A storage case for delicate probe holders needs its upper half. Positions are from the case's centre at bench level, y rearward.

- It closes on the base's rim at z = 31, outline 69 x 83 mm.
- It turns on two coiled spring pins of 2 mm nominal diameter, at y = 47, z = 31. The base holds them in ears with 6.6 mm gaps centred on x = ±19. Pin friction should hold the lid open.
- Holders inside reach z = 51.2, at the heads of their clamping screws.
- A slider on the base's front locks the lid. It clasps a rail whose upper lip is missing from x = -17 to -2.5; the lid must supply it, front face at y = -48.5, back face at y = -47, top at z = 24.7, over the rail's lower half, which ends at z = 20.2. The slider's detent pip stops at x = -8. The base's front wall stands at y = -42 there, and leans back by 1 degree from z = 20.2 up to the rim.
- Swung back, the lid must pull with less than 19 N mm about feet at y = 38.6.
- The contents stay visible. Yearly need: 1,000.

Weight behind the feet is the limit, so the walls are 1.5 mm of clear polycarbonate. At about 27 g the lid pulls with 16 N mm at worst, inside the 19 allowed. It is moulded in a polished tool with 1 degree of draft.

The roof's inside lies at z = 60.5, 9.3 mm over the highest screw head. A bead stiffens the rim.

Knuckles 6 mm wide leave 0.3 mm on each side in the ears. Their holes are 2.00 mm, so the sprung pins press outwards and brake the lid.

At the front a 14 mm wide lug hangs to z = 20.6 and carries the missing lip. Its tab is 1.6 mm thick and runs up the lid's wall to z = 36.5; it clears the base's front wall by 0.6 mm. Chamfers of 0.4 mm lead the slider on, and a shallow ramped notch at x = -8 takes its pip.

The part in build123d (millimetres):

```python
"""Lid."""

from math import radians, tan
from build123d import *

CASE_W, CASE_D, CASE_H, RIM_Z = 69, 83, 62, 31
CORNER_R, INNER_R, DRAFT = 2.3, 0.8, 1
LID_WALL = 1.5
BEAD, BEAD_H = 0.5, 1.5
HINGE_X, HINGE_Y, KNUCKLE_R, GUSSET_H = 19, 47, 2.5, 7.5
KNUCKLE_W = 6
PIN_D = 2
RAIL_L = 34
RAIL_Y = -49
RAIL_Z = 20.2
LIP_T = 2
LIP_H = 4.5
PAD_Y = -42
TAB_W, TAB_T, TAB_TOP, LUG_LEAD = 14, 1.8, 36.5, 0.4
LUG_PLAY = 0.4
SLIDER_L = 18
PIP_H, PIP_L, PIP_RAMP, PINCH = 0.35, 2, 15, 0.1  # the upper jaw's pip drags on the rail, and clicks into the lug when latched
SILL = 1
LATCH_TRAVEL = RAIL_L - SLIDER_L
LUG_Z = RAIL_Z + LUG_PLAY
TRACK_Z = RAIL_Z + LIP_H - PIP_H + PINCH
TRACK_Y = RAIL_Y + SILL / 2
LEAN = tan(radians(DRAFT))


def block(x0, x1, y0, y1, z0, z1):
    """A block that narrows by the draft from z0 to z1."""
    with BuildPart() as part:
        with BuildSketch(Plane.XY.offset(z0)), Locations(((x0 + x1) / 2, (y0 + y1) / 2)):
            Rectangle(x1 - x0, y1 - y0)
        extrude(amount=abs(z1 - z0), taper=DRAFT)
        if z1 < z0:
            mirror(about=Plane.XY.offset(z0), mode=Mode.REPLACE)
    return part.part


def tub(end_z, inset=0):
    """The drafted, rounded form of half the case from the rim to end_z, set in from its outside."""
    x, y = CASE_W / 2 - inset, CASE_D / 2 - inset
    with BuildPart() as part:
        add(block(-x, x, -y, y, RIM_Z, end_z + (inset if end_z < RIM_Z else -inset)))
        fillet([e for e in part.edges() if abs(e.center().Z - RIM_Z) > 1], INNER_R if inset else CORNER_R)
    return part.part


def bead(way):
    """The bead round the rim, above (1) or below (-1) the joint, before the room is cut."""
    with BuildPart() as part:
        with BuildSketch(Plane.XY.offset(RIM_Z)):
            RectangleRounded(CASE_W + 2 * BEAD, CASE_D + 2 * BEAD, CORNER_R + BEAD)
        extrude(amount=way * BEAD_H)
    return part.part


def knuckle(width, way):
    """A hinge knuckle on its gusset, which runs up (1) or down (-1) the rear wall."""
    root_y = CASE_D / 2 - LID_WALL / 2
    with BuildPart() as part:
        for end in (-1, 1):
            add(block(-width / 2, width / 2, 0, CASE_D, RIM_Z, RIM_Z + end * GUSSET_H))
        with BuildSketch(Plane.YZ):
            Polygon((root_y, RIM_Z), (HINGE_Y, RIM_Z), (root_y, RIM_Z + way * GUSSET_H), align=None)
            with Locations((HINGE_Y, RIM_Z)):
                Circle(KNUCKLE_R)
        extrude(amount=width, both=True, mode=Mode.INTERSECT)
    return part.part


def lug_gap():
    """The room behind the lid's lug, in which the base's front wall stands."""
    return block(-2 * CASE_W, 2 * CASE_W, PAD_Y - LUG_PLAY - (RIM_Z - LUG_Z) * LEAN, 0, LUG_Z, RIM_Z)


def pip(width):
    """The latch's detent: a flat between two ramps that rise from it, reaching forward from the origin."""
    foot = PIP_L / 2 + 2 * PIP_H / tan(radians(PIP_RAMP))
    with BuildPart() as part:
        with BuildSketch(Plane.XZ):
            Polygon((-PIP_L / 2, 0), (PIP_L / 2, 0), (foot, 2 * PIP_H), (-foot, 2 * PIP_H), align=None)
        extrude(amount=width)
    return part.part


pin_holes = True

x0, x1, tab_y = -RAIL_L / 2, TAB_W - RAIL_L / 2, PAD_Y - LUG_PLAY
with BuildPart() as part:
    # The lug brings the rail's missing upper lip, with lead-ins for the slider and a notch for its pip
    add(block(x0, x1, TRACK_Y, RAIL_Y + LIP_T, LUG_Z, RAIL_Z + LIP_H))
    chamfer(part.faces().sort_by(Axis.X)[-1].edges().sort_by(Axis.Z)[1:], LUG_LEAD)
    with Locations((-LATCH_TRAVEL / 2, RAIL_Y + LIP_T, TRACK_Z)):
        add(pip(LIP_T), mode=Mode.SUBTRACT)
    add(block(x0, x1, RAIL_Y + LIP_T / 2, tab_y, LUG_Z, LUG_Z + LIP_T))
    add(block(x0, x1, tab_y - TAB_T, LID_WALL / 2 - CASE_D / 2, LUG_Z, TAB_TOP))
    add(lug_gap(), mode=Mode.SUBTRACT)
    add(tub(CASE_H))
    add(bead(1))
    with GridLocations(2 * HINGE_X, 0, 2, 1):
        add(knuckle(KNUCKLE_W, 1))
    add(tub(CASE_H, LID_WALL), mode=Mode.SUBTRACT)
    if pin_holes:
        with Locations((0, HINGE_Y, RIM_Z)):
            Cylinder(PIN_D / 2, CASE_W, rotation=(0, 90, 0), mode=Mode.SUBTRACT)

result = part.part
```
